We need the casting at the top of a robot's lower arm, 60 a year. Zero is on the elbow axis, which is y; z is up.

- Column below: face at z −250, 92 mm spigot 5 high, eight M10 on 122, dowel at 61 mm radius, 78 mm cable bore.
- Motor toward −y: 130 mm frame, face at y −10, 110 spigot, four M8 on 145.
- Reducer toward +y: 160 pilot, case face at y 36, twelve M8 on 175. A 62 x 7 lip seal lies between, and grease at 0.3 bar, which enters by an M8 x 1 nipple beside the motor, at x 74, z 0.
- The forearm's housing, 232 mm across with a 208 mm mouth, turns from y 19 outward. Its two wings reach back over this casting to y −58, outside a 125 mm radius. At both ends of travel they land flat, 105 mm either side of the axis, on 10 mm pads of 46 x 40, centred at y −10, z −115.
- Two M20 x 1.5 cable sockets face +y at z −160, x ±18.
- A 6 mm gauge pin, put through from the motor's side at x 45, z −100, enters a hole in the housing and sets the elbow's zero.

Peak torque is 1,020 N·m. The motor will get a dust cover later.

One casting has to hold motor, reducer and seal in line, so I bore all three seats in the same piece. It is sand-cast in A356, T6, on its side round a single core. That core shapes a keyhole opening toward −y: the round part takes the motor, and the slot below it lets cables come up from the column and reach the plugs.

The keyhole's rim is about 19 mm wide, enough to face and tap M5 for the dust cover.

On the other side a 196 mm boss carries the reducer and fits inside the housing's 208 mm mouth. The neck is cut back to a 122 mm radius there, 6 mm clear of the housing. The head's round body is 243 mm across, so the wings pass at least 3.5 mm outside it.

The floor over the column is 26 mm thick, so the M10 threads have 2.6 diameters of aluminium. The pads' seats are milled at 95 mm from the axis. A stalled drive presses a pad with 1,020 / 0.115 = 8.9 kN, or 4.8 MPa.

CAD program (CadQuery, mm):

```python
"""Elbow head."""

import math
import cadquery as cq

PITCH = {2: 0.4, 3: 0.5, 4: 0.7, 5: 0.8, 6: 1, 8: 1.25, 10: 1.5, 12: 1.75}  # ISO coarse
STOCK = 3  # machining stock on castings
DRAFT = 1
POCKET_DRAFT = 2
CAST_EDGE = 1.5
LEAD_IN, EDGE_BREAK = 1, 0.5
DOWEL_D = 8
DOWEL_TIGHT = DOWEL_D - 0.02
WAYS = {"+X": (1, 0, 0), "-X": (-1, 0, 0), "+Y": (0, 1, 0), "-Y": (0, -1, 0), "+Z": (0, 0, 1), "-Z": (0, 0, -1)}


def facing(way, at, centre=(0, 0, 0)):
    """The plane that looks along `way` at that coordinate. Its x is X, or Y if it looks along X."""
    origin = [at if axis == way[1] else value for axis, value in zip("XYZ", centre)]
    x_dir = (0, 1, 0) if way[1] == "X" else (1, 0, 0)
    return cq.Plane(cq.Vector(*origin), cq.Vector(*x_dir), cq.Vector(*WAYS[way]))


def polar(r, angle):
    return r * math.cos(math.radians(angle)), r * math.sin(math.radians(angle))


def ring(circle, count, start=0):
    return [polar(circle / 2, start + 360 * k / count) for k in range(count)]


def lean(height, draft=DRAFT):
    return height * math.tan(math.radians(draft))


def drill(piece, plane, points, d, depth, pitch=0):
    """A pattern of holes, drilled into the face `plane`; blind threads have a pitch."""
    piece = piece.cut(cq.Workplane(plane).pushPoints(points).circle(d / 2).extrude(-depth))
    if pitch:  # the drill goes three pitches past the thread
        core = round(d - pitch, 1)
        piece = piece.cut(cq.Workplane(plane).pushPoints(points).circle(core / 2).extrude(-depth - 3 * pitch))
    return piece


def skim(plane, d, stock=STOCK):
    """What stands above a plane, within a diameter, to be faced off."""
    return cq.Workplane(plane).circle(d / 2).extrude(stock)


def boss(plane, d, height, draft=DRAFT):
    """A round cast boss (or pocket) that narrows away from a plane."""
    cone = cq.Solid.makeCone(d / 2, d / 2 - lean(height, draft), height)
    return cq.Workplane(obj=cone.moved(plane.location))


def chamfered(profile):
    """The corners of a turned profile, (r, z); a third number is a chamfer on that corner."""
    points = []
    for before, corner, after in zip([profile[-1], *profile], profile, [*profile[1:], profile[0]]):
        for other in (before, after) if len(corner) == 3 else ():
            share = corner[2] / math.dist(corner[:2], other[:2])
            points.append(tuple(a + (b - a) * share for a, b in zip(corner[:2], other)))
        if len(corner) == 2:
            points.append(corner)
    return points


def rounded(x, y, radius):
    """A rectangle with rounded corners."""
    return cq.Sketch().rect(x, y).vertices().fillet(radius)


def spin(profile, plane):
    """Revolves a profile about the normal of a plane."""
    section = cq.Plane(plane.origin, plane.xDir, plane.yDir * -1)
    return cq.Workplane(section).polyline(chamfered(profile)).close().revolve(360, (0, 0, 0), (0, 1, 0))


ARM_LENGTH = 635  # axis 2 to axis 3
ZERO_PIN = 6

MOTOR_SPIGOT = 110
MOTOR_CIRCLE = 145  # of its four screws

REDUCER_PILOT = 160
REDUCER_CIRCLE = 175  # of the case screws
REDUCER_FLANGE_FACE = -46
REDUCER_INLET = (74, 0)  # the grease nipple, beside the motor
CASE_SCREWS = 12
PILOT_DEPTH, SEAL_DEPTH, FLOOR_DEPTH, STEP_DEPTH = 6, 14, 26, 30  # below the motor's flange
SEAL_D = 62
SEAL_SHOULDER = 48
PORT_THREAD, PORT_PITCH, PORT_BORE = 8, 1, 7  # grease ports
FIT = 0.04


def drive_bore():
    """The stepped bore between a motor and its reducer, from the motor's flange down."""
    spigot, pilot = MOTOR_SPIGOT / 2 + FIT / 4, REDUCER_PILOT / 2 + FIT / 4
    return [(spigot, 0, LEAD_IN), (spigot, -PILOT_DEPTH), (SEAL_D / 2, -PILOT_DEPTH, LEAD_IN), (SEAL_D / 2, -SEAL_DEPTH), (SEAL_SHOULDER / 2, -SEAL_DEPTH),
            (SEAL_SHOULDER / 2, -FLOOR_DEPTH), (pilot - 2, -FLOOR_DEPTH), (pilot - 2, -STEP_DEPTH), (pilot, -STEP_DEPTH), (pilot, REDUCER_FLANGE_FACE, LEAD_IN)]


MOTOR_3_Y = -10
MOTOR_3_FACE = facing("-Y", MOTOR_3_Y)
PAD_SIZE, PAD_THICK = (46, 40), 10  # axis 3: polyurethane of 95 Shore A
GLAND_THREAD = 20
NECK_TOP = 190
SPIGOT_DEPTH = 5
COLUMN_LENGTH = 195
HEAD_SPIGOT = 92
ARM_BORE = 78
HEAD_SCREWS, HEAD_DOWEL = ring(122, 8, 22.5), [(61, 0)]
HEAD_D, HEAD_NEAR, HEAD_FAR, HEAD_RIM = 243, -90, 16, 19
HEAD_LOW = NECK_TOP + COLUMN_LENGTH - ARM_LENGTH
KEYHOLE_HALF, KEYHOLE_LOW, KEYHOLE_CORNER = 91, -219, 46
NECK_ROWS = [(HEAD_LOW + 9, 85, 82), (-215, 86, 72), (-185, 87, 54), (-150, 88, 40), (-120, 88, 36), (-95, 88, 36)]  # height, half width, corner radius
HEAD_LIP_D, HEAD_LIP = 180, 11
HEAD_BOSS_D, HOUSING_ROOM, HEAD_FLOOR = 196, 244, -224
CASE_3_Y = MOTOR_3_Y - REDUCER_FLANGE_FACE
MOTOR_SEAT_D = 178
PAD_FACE, PAD_AT = 105, (-10, -115)  # as far from the axis as the housing's wings, which land flat on the pads
PAD_SEAT, PAD_SEAT_Y, PAD_SEAT_HEIGHT = PAD_FACE - PAD_THICK, (-37, 30), 48
ELBOW_ZERO = [(45, -100)]


def pad_face(side):
    """Where a stop pad lies on its seat."""
    return facing("+X" if side > 0 else "-X", side * PAD_SEAT, (0, *PAD_AT))


def keyhole(plane, inset=0):
    half, low, corner = KEYHOLE_HALF - inset, KEYHOLE_LOW + inset, KEYHOLE_CORNER - inset
    r, blend = HEAD_D / 2 - inset, 25 + inset
    # centre of the blend between flank and circle, and where it meets the circle
    x, y = half + blend, -math.sqrt((r + blend) ** 2 - (half + blend) ** 2)
    meet_x, meet_y = x * r / (r + blend), y * r / (r + blend)
    return (
        cq.Workplane(plane)
        .moveTo(corner - half, low)
        .lineTo(half - corner, low)
        .tangentArcPoint((half, low + corner), relative=False)
        .lineTo(half, y)
        .tangentArcPoint((meet_x, meet_y), relative=False)
        .threePointArc((0, r), (-meet_x, meet_y))
        .tangentArcPoint((-half, y), relative=False)
        .lineTo(-half, low + corner)
        .tangentArcPoint((corner - half, low), relative=False)
        .close()
    )


def neck_section(z, half, radius):
    """A rounded square whose flanks lean in from the parting."""
    side = half - lean(half, 1.3)
    points = [(half, 0), (side, half), (-side, half), (-half, 0), (-side, -half), (side, -half), (half, 0)]
    section = cq.Sketch().polygon(points).vertices(">Y or <Y").fillet(radius)
    return section.reset().faces().val().outerWire().moved(cq.Location(cq.Vector(0, 0, z)))


def head_body():
    body = cq.Workplane(obj=cq.Solid.makeLoft([neck_section(*row) for row in NECK_ROWS]))
    lip_plane = cq.Plane(cq.Vector(0, 0, HEAD_LOW - STOCK), cq.Vector(0, 1, 0), cq.Vector(0, 0, 1))
    body = body.union(cq.Workplane(lip_plane).circle(HEAD_LIP_D / 2).extrude(HEAD_LIP + STOCK))
    for side in (1, -1):  # the pads' seats narrow both ways from the parting
        for way, end in zip(("-Y", "+Y"), PAD_SEAT_Y):
            plane = facing(way, 0, (side * (PAD_SEAT + STOCK - 14), 0, PAD_AT[1]))
            body = body.union(cq.Workplane(plane).placeSketch(rounded(28, PAD_SEAT_HEIGHT, 2)).extrude(abs(end), taper=DRAFT))
    body = body.cut(boss(facing("+Y", HEAD_FAR), HOUSING_ROOM, 100, -DRAFT))
    body = body.union(keyhole(facing("-Y", 0)).extrude(STOCK - HEAD_NEAR, taper=DRAFT))
    back = boss(facing("+Y", 0), HEAD_D, HEAD_FAR).faces(">Y").edges().fillet(CAST_EDGE)
    body = body.union(back)
    body = body.union(boss(facing("+Y", HEAD_FAR), HEAD_BOSS_D, CASE_3_Y + STOCK - HEAD_FAR, POCKET_DRAFT))
    return body.cut(boss(facing("-Y", CASE_3_Y + STOCK), REDUCER_PILOT - 3 * STOCK, CASE_3_Y - MOTOR_3_Y - FLOOR_DEPTH, 5))


def head_room():
    """The motor's keyhole, the room in the neck, and the way down into the column."""
    return (
        keyhole(facing("-Y", MOTOR_3_Y - STOCK), HEAD_RIM + 2).extrude(MOTOR_3_Y - HEAD_NEAR)
        .union(cq.Workplane(facing("+Z", HEAD_FLOOR)).placeSketch(rounded(148, 148, 73)).extrude(30))
        .union(cq.Workplane(facing("+Z", HEAD_FLOOR + 30)).placeSketch(rounded(150, 152, 56)).extrude(56))
        .union(cq.Workplane(facing("+Z", HEAD_LOW - STOCK)).circle(ARM_BORE / 2).extrude(HEAD_FLOOR - HEAD_LOW + STOCK))
    )


head = head_body().cut(head_room())
head = head.cut(skim(facing("-Y", HEAD_NEAR), 2 * HEAD_D))
head = head.cut(skim(MOTOR_3_FACE, MOTOR_SEAT_D))
head = head.cut(skim(facing("+Y", CASE_3_Y), HEAD_BOSS_D + 4))
outer = REDUCER_PILOT / 2 + 4
head = head.cut(spin([(0, 1), (outer, 1), (outer, 0), *drive_bore(), (outer, REDUCER_FLANGE_FACE), (outer, REDUCER_FLANGE_FACE - 1), (0, REDUCER_FLANGE_FACE - 1)],
                     MOTOR_3_FACE))
head = head.cut(skim(facing("-Z", HEAD_LOW), HEAD_LIP_D + 10))
for side in (1, -1):
    head = head.cut(cq.Workplane(pad_face(side)).rect(2 * PAD_SIZE[0], PAD_SEAT_HEIGHT + 4).extrude(STOCK + 1))

head = head.faces("<Y").edges().chamfer(EDGE_BREAK)
head = head.faces("<Z").edges(cq.selectors.RadiusNthSelector(-1)).chamfer(EDGE_BREAK)
for side in (1, -1):
    pad_centre = (side * PAD_SEAT, sum(PAD_SEAT_Y) / 2, PAD_AT[1])
    head = head.faces(cq.selectors.NearestToPointSelector(pad_centre)).edges().chamfer(EDGE_BREAK)

# the column's seat with its lead-in
head = head.cut(cq.Workplane(facing("+Z", HEAD_LOW)).circle(HEAD_SPIGOT / 2).extrude(SPIGOT_DEPTH + 1))
head = head.cut(boss(facing("+Z", HEAD_LOW), HEAD_SPIGOT + 2 * LEAD_IN, LEAD_IN, 45))

# threads for the motor, the reducer's case, and the grease nipple
head = drill(head, MOTOR_3_FACE, ring(MOTOR_CIRCLE, 4, 45), 8, 16, PITCH[8])
head = drill(head, facing("+Y", CASE_3_Y), ring(REDUCER_CIRCLE, CASE_SCREWS, 15), 8, 18, PITCH[8])
head = drill(head, MOTOR_3_FACE, [REDUCER_INLET], PORT_THREAD, 10, PORT_PITCH)
head = drill(head, MOTOR_3_FACE, [REDUCER_INLET], PORT_BORE, FLOOR_DEPTH)

# cable glands, zero pin, and the column's screws and dowel
head = drill(head, facing("+Y", NECK_ROWS[3][1]), [(-18, 160), (18, 160)], GLAND_THREAD, 16)
head = drill(head, facing("-Y", MOTOR_3_Y - STOCK), ELBOW_ZERO, ZERO_PIN, HEAD_FAR - MOTOR_3_Y + STOCK)
head = drill(head, facing("-Z", HEAD_LOW), HEAD_SCREWS, 10, HEAD_FLOOR - HEAD_LOW)
head = drill(head, facing("-Z", HEAD_LOW), HEAD_DOWEL, DOWEL_TIGHT, 10)
head = drill(head, facing("-Y", HEAD_NEAR), [polar(110, 45), polar(110, 135), (-80, -150), (80, -150)], 5, 10, PITCH[5])  # for the motor's cover

result = head
```
